- Closes the top of a belt axis's drive housing; it comes off to reach the pulley and belt.
- Datum: centre line, and the start of the axis's top cover (y = 0), with the housing toward minus.
- Housing: flat top, 57 wide, from -93 to -10, its far edge chamfered 1 mm. Its opening is 35 wide, from -82 to -10.
- An end plate carries on at the same level from -10 to 0.
- M3 threads at (±22, -78) and (±22, -15).
- It carries no load. No screw heads should stand up to catch sleeves or cables.
- 600 a year, indoors, often handled.

Nothing loads this lid, so it is a flat sheet. Stainless 304 needs no coating that handling could scratch, and it is laser-cut, drilled, countersunk and tumbled to take off the edges.

The countersinks set the thickness. M3 heads need a 6.3 mm mouth, which tapers to the 3.4 hole in 1.45. In 2.5 mm sheet that leaves about 1 mm of straight hole below, and the heads finish flush.

The lid is as wide as the housing, 57, and 92 long. It runs from the top cover's end, over the end plate's edge and the joint behind it, to the start of the housing's chamfer, so one sheet closes both the opening and the joint. The two outer corners are rounded by 2 mm; those at the cover are nearly square, to close up against it.

CAD program (build123d, mm):

```python
"""Housing lid."""

import math
from collections import namedtuple
from build123d import *

EDGE_R = 0.5
HOUSING_W = 57
LID_L, LID_T, LID_R, LID_SCREW_X, LID_SCREWS_Y = 92, 2.5, 2, 22, (-78, -15)
THREADS = {3: (0.5, 3.4, 6.5), 4: (0.7, 4.5, 8), 5: (0.8, 5.5, 10), 6: (1, 6.6, 11)}
DRILL_POINT, MOUTH = 140, 0.3
WAYS = {"+X": (1, 0, 0), "-X": (-1, 0, 0), "+Y": (0, 1, 0), "-Y": (0, -1, 0), "+Z": (0, 0, 1), "-Z": (0, 0, -1)}
Holes = namedtuple("Holes", "name face points d depth through thread ream length cbore sink", defaults=(0, 0, 0, None, 0))


def clearance(name, face, points, m, depth, seat=0, sink=0):
    return Holes(name, face, points, THREADS[m][1], depth, True, cbore=(THREADS[m][2], seat) if seat else None, sink=sink)


def hole_outline(holes):
    """Half the section of a hole, from its mouth down."""
    r = (holes.thread or holes.ream or holes.d) / 2
    if holes.cbore:
        points = [(holes.cbore[0] / 2, 0), (holes.cbore[0] / 2, -holes.cbore[1]), (r, -holes.cbore[1])]
    elif holes.sink:
        points = [(holes.sink / 2, 0), (r, r - holes.sink / 2)]
    elif holes.thread or holes.ream:
        points = [(r + MOUTH, 0), (r, -MOUTH)]
    else:
        points = [(r, 0)]
    if holes.through:
        return [(0, 0), *points, (r, -holes.depth), (0, -holes.depth)]
    if holes.length:
        points += [(r, -holes.length), (holes.d / 2, -holes.length)]
    point = holes.d / 2 / math.tan(math.radians(DRILL_POINT / 2))
    return [(0, 0), *points, (holes.d / 2, -holes.depth), (0, -holes.depth - point)]


def drill(*hole_sets):
    """Cuts sets of holes from the part that is being built."""
    for holes in hole_sets:
        tool = Solid.revolve(Face(Wire.make_polygon([(r, 0, z) for r, z in hole_outline(holes)])), 360, Axis.Z)
        with Locations(*[Plane(point, z_dir=WAYS[holes.face]) for point in holes.points]):
            add(tool, mode=Mode.SUBTRACT)


def both(x):
    return (-x, x)


def rounded_edges(corners):
    """The outline's corners as (start, middle, end) of their arcs; a sharp corner is one point."""
    arcs = []
    for before, corner, after in zip([corners[-1], *corners], corners, [*corners[1:], corners[0]]):
        at, radius = Vector(corner[:2]), corner[2] if len(corner) > 2 else 0
        back, on = (Vector(before[:2]) - at).normalized(), (Vector(after[:2]) - at).normalized()
        half = math.acos(max(-1, min(1, back.dot(on)))) / 2
        reach = radius / math.tan(half)
        arcs.append((at + back * reach, at + (back + on).normalized() * (radius / math.sin(half) - radius), at + on * reach) if radius else (at,))
    return arcs


def outline(corners):
    arcs = rounded_edges(corners)
    with BuildSketch() as sketch:
        with BuildLine():
            for arc, following in zip(arcs, [*arcs[1:], arcs[0]]):
                if len(arc) == 3:
                    ThreePointArc(*arc)
                if (following[0] - arc[-1]).length > 1e-6:
                    Line(arc[-1], following[0])
        make_face()
    return sketch.sketch


def along_z(corners, z0, z1, mode=Mode.ADD):
    extrude(Plane.XY.offset(z0) * outline(corners), z1 - z0, dir=(0, 0, 1), mode=mode)


LID_SCREWS = [(x, y) for y in LID_SCREWS_Y for x in both(LID_SCREW_X)]
LID_OUTLINE = [(-HOUSING_W / 2, -LID_L, LID_R), (HOUSING_W / 2, -LID_L, LID_R), (HOUSING_W / 2, 0, EDGE_R), (-HOUSING_W / 2, 0, EDGE_R)]
LID_SINK = 6.3
LID_HOLES = clearance("lid screws", "+Z", [(x, y, LID_T) for x, y in LID_SCREWS], 3, LID_T, sink=LID_SINK)

with BuildPart() as part:
    along_z(LID_OUTLINE, 0, LID_T)
    drill(LID_HOLES)

result = part.part
```
